At the driven end of a 1.2 m brush head, this part holds roller, motor and running gear in line. From the roller's axis (ahead / up, in mm), a bearing seat of 40 mm fits at 0/0 with three M4 screws on 52 mm. The gear motor, 32 mm pilot and four M5 on 54 mm, sits at −143/+23 and must move to tension a toothed belt that pulls 370 N, 23 mm outside this part's outer face. A beam has M5 screws at −94/−4 and +16 and an M4 at −94/+40; a front bar has an M5 at +156/+14. M4 points for a skid lie at −45/−13 and +120/+7, and for belt-cover posts at −70/+11 and +50/+33. A gauge wheel's M5 axle takes one of three places: +62/−14, +72/−9 or +82/−4. This part also closes the end of a hood, which reaches from −85 to +165 and slopes at 45° from +78/+109 down to +165/+22, and of a motor cover, which reaches back to −178 and up to +56. The skid's sole, 37 mm below the axis, must touch before this part does. Build 300 a year, for wet use.

Belt tension and roller alignment both depend on where the holes lie, so one flat profile carries them all. I laser it from 5 mm 6061-T6 and then tap seven M4 and three M5 holes. At 5 mm the plate gives an M4 or M5 screw enough thread by itself, without nuts behind the skid or the belt cover.

The motor's pilot and its four screw holes are slots, 2 mm each way fore and aft, so sliding the motor tightens the belt and no tensioner is needed. A tail reaches back past the beam to carry the motor. The belt bends it with 370 N × 25.5 mm = 9.4 N m, measured to the plate's middle. Through the motor's front screw slots about 59 mm of its height is left, which gives 38 MPa.

The lower edge lies 28 mm below the roller's axis, so the skid stands 9 mm proud of it. The edges of both faces are to be broken after cutting, because hands hold the head here.

CAD program (CadQuery, mm):

```python
"""Left end plate, in side view: x runs ahead and y up, with the roller's axis at (490, 65). The outer face lies at z = 0."""

import math
import cadquery as cq

MOTOR_PILOT = (32, 4)
PIVOT_Y = 346
PIVOT_Z = 87
END_T = 5
BEAM_Y, BEAM_Z, BEAM_CELL = 396, (61, 81), 20  # 20 x 40 profile with slot 6: the middles of its two cells
BEAM_REAR, BEAM_FRONT, BEAM_LOW, BEAM_TOP = BEAM_Y - BEAM_CELL / 2, BEAM_Y + BEAM_CELL / 2, BEAM_Z[0] - BEAM_CELL / 2, BEAM_Z[1] + BEAM_CELL / 2
BEAM_ANGLE_Z = BEAM_TOP + 14
HOOD_T, HOOD_TOP, HOOD_LEDGE, HOOD_CHAMFER, HOOD_BROW, HOOD_FRONT, HOOD_LIP = 1.2, 174, 118.5, 15, 568, 655, 73  # the lip clears a 40 mm step with the bristles 15 deep
COVER_REAR = 312
COVER_LOW = 58
COVER_TOP = HOOD_LEDGE + 2 * HOOD_T
COVER_POSTS = ((420, 76), (540, 98))
BRUSH_Y = 490
BRUSH_D = 130
BRUSH_Z = BRUSH_D / 2
SKID_SOLE = (455, 535, 28)
SKID_TOE = (639, 72)
SKID_HEEL = (416, 50)
SKID_PROUD = 9
SKID_SCREWS = ((445, 52), (610, 72))
GAUGE_D = 60
GAUGE_SETTINGS = ((552, 6), (562, 7), (572, 8))  # the y of each hole for its axle, and how many degrees the head then hangs; each step takes up 2.5 of bristle wear
SEAT_D = 40
SEAT_PCD = 52
PULLEY_SPAN = 145
BRUSH_MOTOR_Z = 88
BRUSH_MOTOR_PCD = 54
BRUSH_SLIDE = 2
BRUSH_MOTOR_Y = BRUSH_Y - math.sqrt(PULLEY_SPAN**2 - (BRUSH_MOTOR_Z - BRUSH_Z) ** 2)
FRONT_BAR = (10, 12)
SQUEEGEE_SPACER = (4.2, 6, 2.5)  # its screws draw down on these, and squeeze the rubber by a sixth
CLEAR = {3: 3.4, 4: 4.5, 5: 5.5, 6: 6.6, 8: 9}


def ring_of(diameter, count, start=0.0):
    return [(diameter / 2 * math.cos(math.radians(start + 360 * k / count)), diameter / 2 * math.sin(math.radians(start + 360 * k / count))) for k in range(count)]


def outline(corners):
    """A face through corners (x, y) or (x, y, radius)."""
    points = [c[:2] for c in corners]
    shape = cq.Sketch().polygon([*points, points[0]])
    for x, y, *radius in corners:
        if radius and radius[0]:
            shape = shape.reset().vertices(cq.selectors.NearestToPointSelector((x, y, 0))).fillet(radius[0])
    return shape.reset()


HOOD_KNEE = HOOD_TOP - (HOOD_FRONT - HOOD_BROW)  # the front slope falls at 45 degrees
FRONT_BAR_Y, FRONT_BAR_Z = HOOD_FRONT - HOOD_T - SQUEEGEE_SPACER[2] - FRONT_BAR[0] / 2, HOOD_LIP + FRONT_BAR[1] / 2
BRUSH_MOTOR_HOLES, SEAT_HOLES = ring_of(BRUSH_MOTOR_PCD, 4, 45), ring_of(SEAT_PCD, 3, 90)
GAUGE_HOLES = [(y, PIVOT_Z + (GAUGE_D / 2 - PIVOT_Z + (y - PIVOT_Y) * math.sin(math.radians(hang))) / math.cos(math.radians(hang))) for y, hang in GAUGE_SETTINGS]
END_HOLES = [*((BRUSH_Y + y, BRUSH_Z + z) for y, z in SEAT_HOLES), *SKID_SCREWS]  # M4 in both end plates


def end_plate(tail, slots=(), tapped_holes=()):
    """In side view. Its lower edge stays above the skid's."""
    rear, low = BEAM_FRONT - HOOD_T - 1, SKID_SOLE[2] + SKID_PROUD
    profile = outline([(rear, HOOD_TOP - HOOD_CHAMFER, 4), (rear + HOOD_CHAMFER, HOOD_TOP, 4), (HOOD_BROW, HOOD_TOP, 4), (HOOD_FRONT, HOOD_KNEE, 4), (HOOD_FRONT, HOOD_LIP, 4),
                       (SKID_TOE[0] - 5, HOOD_LIP, 20), (SKID_SOLE[1], low, 20), (SKID_SOLE[0] + 10, low, 20), (SKID_HEEL[0] + 12, BEAM_LOW - 2, 20), *tail])
    plate = (
        cq.Workplane("XY")
        .placeSketch(profile).extrude(END_T)
        .pushPoints([(BRUSH_Y, BRUSH_Z)]).circle(SEAT_D / 2 + 0.15).cutThruAll()
        .pushPoints([*END_HOLES, *tapped_holes]).circle(4 / 2).cutThruAll()  # M4
        .pushPoints(GAUGE_HOLES).circle(5 / 2).cutThruAll()  # M5
        .pushPoints([(BEAM_Y, BEAM_ANGLE_Z)]).circle(CLEAR[4] / 2).cutThruAll()
        .pushPoints([*((BEAM_Y, z) for z in BEAM_Z), (FRONT_BAR_Y, FRONT_BAR_Z)]).circle(CLEAR[5] / 2).cutThruAll()
    )
    for y, z, width in slots:
        plate = plate.pushPoints([(BRUSH_MOTOR_Y + y, BRUSH_MOTOR_Z + z)]).slot2D(2 * BRUSH_SLIDE + width, width).cutThruAll()
    return plate


tail = [(BEAM_REAR, BEAM_LOW - 2, 20), (COVER_REAR - 2, COVER_LOW - 2, 4), (COVER_REAR - 2, COVER_TOP, 4), (BEAM_REAR - HOOD_T, COVER_TOP, 4)]

result = end_plate(tail, [(0, 0, MOTOR_PILOT[0] + 0.5), *((y, z, CLEAR[5]) for y, z in BRUSH_MOTOR_HOLES)], COVER_POSTS)  # the slots tension the belt
```
